Roll control surface for a drone with a 3.2 m wing. Datum: the hinge axis, at the middle of the surface's length.
- It fills a notch 562 mm long in the wing and ends 52 mm behind the hinge axis. The wing is about 15 mm thick at the axis, all along the notch, and 2 mm at the trailing edge.
- It turns ±20° about a tube 8 mm across, carried at both ends of the notch.
- A fixed bracket 3 mm thick also holds the tube, 24 mm from the middle. It reaches in from the front and ends in a ring 11.4 mm across round the tube.
- Separate ribs, fitted inside, run on the tube.
- A horn fixed under the middle drives it with up to 2 N m.
- Outdoors, in sun and rain; one piece for both wings.
- 120 a year.

Because the wing is equally thick along the whole notch, one constant section fits from end to end. That allows a hollow ASA profile, simply sawn to 560 mm, which leaves 1 mm at each end of the notch.

The nose is a half circle of 7.4 mm radius about the hinge. It keeps the same gap to the wing at every angle and matches the wing's thickness. Straight flanks run back to a trailing edge 2 mm thick.

The wall is 1 mm. The closed section encloses about 460 mm², so the full 2 N m gives 2,000 / (2 × 460 × 1) = 2.2 MPa of shear.

For the bracket I cut one slot, 4 mm wide, from the nose back to the hinge axis. It leaves 0.5 mm each side, and lets the surface slide on from behind over the ring. The slot opens the section, but only over 4 mm. The same piece serves both wings the same way up: its slot lies outboard of the middle on the left wing and inboard of it on the right.

The model, in build123d:

```python
"""Aileron."""

import math
from build123d import *

TRAILING_EDGE = 2  # its thickness
AILERON_LENGTH = 560
AILERON_CHORD = 52
AILERON_NOSE = 7.4
PROFILE_WALL = 1
HANGER_X = 24
HANGER_SLOT = 4
ADD = Mode.ADD
CUT = Mode.SUBTRACT


def sin(degrees):
    return math.sin(math.radians(degrees))


def cos(degrees):
    return math.cos(math.radians(degrees))


def block(xs, ys, zs, mode=ADD, r=0, along=Axis.Z):
    """A box between these limits, with its edges along one axis rounded to r."""
    (x0, x1), (y0, y1), (z0, z1) = sorted(xs), sorted(ys), sorted(zs)
    box = Solid.make_box(x1 - x0, y1 - y0, z1 - z0, Plane((x0, y0, z0)))
    add(box.fillet(r, box.edges().filter_by(along)) if r else box, mode=mode)


def surface_face(chord, nose, inset=0):
    """A round nose on the hinge and straight flanks to the trailing edge, or the void so far inside."""
    flank = math.degrees(math.asin((nose - TRAILING_EDGE / 2) / chord))
    r = nose - inset
    end = (r - 0.6 * cos(flank)) / sin(flank) if inset else chord
    with BuildSketch() as section:
        with BuildLine():
            arc = ThreePointArc((r * sin(flank), r * cos(flank)), (-r, 0), (r * sin(flank), -r * cos(flank)))
            tail = (r - end * sin(flank)) / cos(flank)
            Polyline(arc @ 1, (end, -tail), (end, tail), arc @ 0)
        make_face()
    return section.sketch.face()


chord = AILERON_CHORD
nose = AILERON_NOSE
length = AILERON_LENGTH

with BuildPart() as profile:
    with BuildSketch(Plane.YZ):
        add(surface_face(chord, nose))
        add(surface_face(chord, nose, PROFILE_WALL), mode=CUT)
    extrude(amount=length / 2, both=True)
    block((HANGER_X - HANGER_SLOT / 2, HANGER_X + HANGER_SLOT / 2), (-nose - 1, 0), (-nose - 1, nose + 1), CUT)

result = profile.part
```
